- Job: joins the foot of an inclined screw conveyor to its wheeled frame, and lets the drive belts through to the motor.
- Datum: the conveyor's axis at the tube's foot; z up the tube, x square to it and upward, y across. The tube slopes at 42°.
- Four M8 bolts on a 140 mm circle, at 45° to x, hold the conveyor's foot. A 90 mm bearing housing comes down the axis to z = -67.
- A horizontal frame rail gives support along the line x = -89, z = -71.
- Side plates at y = ±110 carry the 25 kg motor.
- Two belts cross x = 95 to 100, 141 mm wide overall. Their guard there is 152 wide, from z = -143.5 to -187.5.
- A belt hood is held on the face x = 100 by M5 screws at y = ±96, z = -165.5.
- Belt pull: 460 N effective. Washed down; 300 a year.

The foot bolts need a face square to the tube, and the hood needs one parallel to it. One plate with a single right-angle bend gives both. It is 5 mm 304, cut by laser and bent on the brake with a 6.5 mm inside radius.

The first leg lies at z = -66 to -71 and runs down to the frame rail, where its edge is welded. Its 94 mm hole leaves 2 mm round the bearing housing, and four 9 mm holes take the M8 bolts.

The second leg is a fork. Its gap is 158 mm wide, which leaves 3 mm on each side of the guard, and begins at z = -118, well above it. Two tines 31 mm wide remain. Each has an M5 thread for the hood, as long as the screw is thick, so no nuts are needed behind. The plate is 220 mm wide, so its edges meet the side plates for welding.

CAD program (CadQuery, mm):

```python
"""Bracket. Bent plate: one leg stands under the tube's foot, the other forks round the belts."""

from math import cos, radians, sin
import cadquery as cq

BOX = 35
PLATE, PLATE_R = 5, 6.5                         # plate and its inside bend radius
M8_CLEAR = 9
LOW_RAIL_Z = 331
SLOPE, FOOT = 42, (-73, 0, 462)
TIE_PCD = 140
BRACKET_W, BRACKET_Z, BRACKET_X, BRACKET_END = 220, -66, 100, -206
BELT_GAP_W, BELT_GAP_Z, BELT_GAP_R, NECK_HOLE = 158, -118, 10, 94
GUARD_Z = -145
GUARD_W = 41
HOOD_SCREW_Y = 96
BRACKET_FOOT = (LOW_RAIL_Z + BOX / 2 - FOOT[2] - (BRACKET_Z - PLATE) * sin(radians(SLOPE))) / cos(radians(SLOPE))

bracket = (
    cq.Workplane("XZ")
    .polyline([
        (BRACKET_FOOT, BRACKET_Z),
        (BRACKET_X, BRACKET_Z),
        (BRACKET_X, BRACKET_END),
        (BRACKET_X - PLATE, BRACKET_END),
        (BRACKET_X - PLATE, BRACKET_Z - PLATE),
        (BRACKET_FOOT, BRACKET_Z - PLATE),
    ])
    .close()
    .extrude(BRACKET_W / 2, both=True)
    .edges(">X and >Z")
    .fillet(PLATE_R + PLATE)
    .edges(cq.selectors.NearestToPointSelector((BRACKET_X - PLATE, 0, BRACKET_Z - PLATE)))
    .fillet(PLATE_R)
)

neck = (
    cq.Workplane("XY", origin=(0, 0, BRACKET_Z))
    .circle(NECK_HOLE / 2)
    .polarArray(TIE_PCD / 2, 45, 360, 4)
    .circle(M8_CLEAR / 2)
    .extrude(-PLATE)
)

belt_gap = (
    cq.Workplane("YZ", origin=(BRACKET_X, 0, BRACKET_END))
    .rect(BELT_GAP_W, 2 * (BELT_GAP_Z - BRACKET_END))
    .extrude(-PLATE)
    .edges("|X")
    .fillet(BELT_GAP_R)
)

hood_screws = (
    cq.Workplane("YZ", origin=(BRACKET_X, 0, GUARD_Z - GUARD_W / 2))
    .pushPoints([(-HOOD_SCREW_Y, 0), (HOOD_SCREW_Y, 0)])
    .circle(5 / 2)  # M5
    .extrude(-PLATE)
)

result = bracket.cut(neck).cut(belt_gap).cut(hood_screws)
```
